At the foot of each spindle in a placing head, a stainless nozzle holder slides up 2 mm against a spring, so parts are set down softly. This piece joins it to the hollow spindle shaft. Heights count from the holder's lower face. The holder's 5 mm bore is open to its top at 27 mm; a nozzle fills it up to 9 mm, and a 2 mm pin crosses it at 16 mm when at rest. The shaft's shoulder is at 48 mm, with a hollow M5 end reaching 6 mm below it. The spring, 5.5 mm inside and 6.5 mm outside, stands on the holder and needs 9 mm when at rest. A felt filter, 4.2 × 4.5 mm, must sit under the shaft's end. The piece carries vacuum, turning motion and up to 4 N of pull. Yearly need: 1,200.

The holder slides on this piece thousands of times a shift without oil, so I choose phosphor bronze against its stainless bore. The stem is turned from both ends, and its slot is milled last.

The journal is 4.97 mm, 0.03 mm under the bore, which limits both tilt and leakage. It starts at 12 mm, so 1 mm remains above the nozzle when the holder has risen 2 mm. The 10 mm head begins at 36 mm and gives the spring its 9 mm.

The pin runs in a slot 2.04 mm wide with 2 mm between its end centres. The slot sets the travel and carries the turning. At rest the spring draws the pin into the round lower end, which centres it.

The 3 mm air bore keeps about 1.5 mm² open beside the pin. Above it, a step at 37.5 mm holds the filter, and the shaft's end screws down onto it.

CAD program (build123d, mm):

```python
"""Holder stem. Screws onto the spline shaft over a filter. The holder slides on it; at rest its pin is centred by the slot's round end."""

from itertools import pairwise
from build123d import *

UP = (0, 0, 1)
ORIGIN = (0, 0, 0)
CUT = Mode.SUBTRACT
HOLDER = (10, 5, 27)
CUSHION = 2
STEM, STEM_Z, STEM_THREAD, FILTER = (4.97, 3), (12, 36, 48), 8, (4.2, 4.5)  # journal, bore; end, shoulder, top
CROSS_PIN, PIN_SLOT = (2, 16), 2.04  # across, height
SPLINE_END = 6


def facing(way, points):
    return [Location(Plane(tuple(p), z_dir=way)) for p in points]


def outline(corners):
    """A sketch through corners (u, v) or (u, v, radius)."""
    if sum(a[0] * b[1] - b[0] * a[1] for a, b in pairwise([*corners, corners[0]])) < 0:
        corners = corners[::-1]
    with BuildSketch(mode=Mode.PRIVATE) as sketch:
        Polygon(*[c[:2] for c in corners], align=None)
        for u, v, *radius in corners:
            if any(radius):
                fillet(sketch.vertices().sort_by_distance((u, v, 0))[0], radius[0])
    return sketch.sketch


def turned(profile, way=UP, points=(ORIGIN,), mode=Mode.ADD):
    """Revolves a half section, given as (diameter, height) corners."""
    solid = revolve(Plane.XZ * outline([(c[0] / 2, *c[1:]) for c in profile]), Axis.Z, mode=Mode.PRIVATE)
    with Locations(*facing(way, points)):
        add(solid, mode=mode)


(journal, bore), (end, shoulder, top), head = STEM, STEM_Z, HOLDER[0]
thread_end, floor = top - STEM_THREAD, top - SPLINE_END - FILTER[1]
with BuildPart() as stem:
    turned([(bore, end), (journal - 0.6, end), (journal, end + 0.3), (journal, shoulder), (head, shoulder), (head, top),
            (5, top), (5, thread_end), (FILTER[0], thread_end), (FILTER[0], floor), (bore, floor)])
    with BuildSketch(Plane.XZ):
        with Locations((0, CROSS_PIN[1] + CUSHION / 2)):
            SlotCenterToCenter(CUSHION, PIN_SLOT, rotation=90)
    extrude(amount=journal, both=True, mode=CUT)

result = stem.part
```
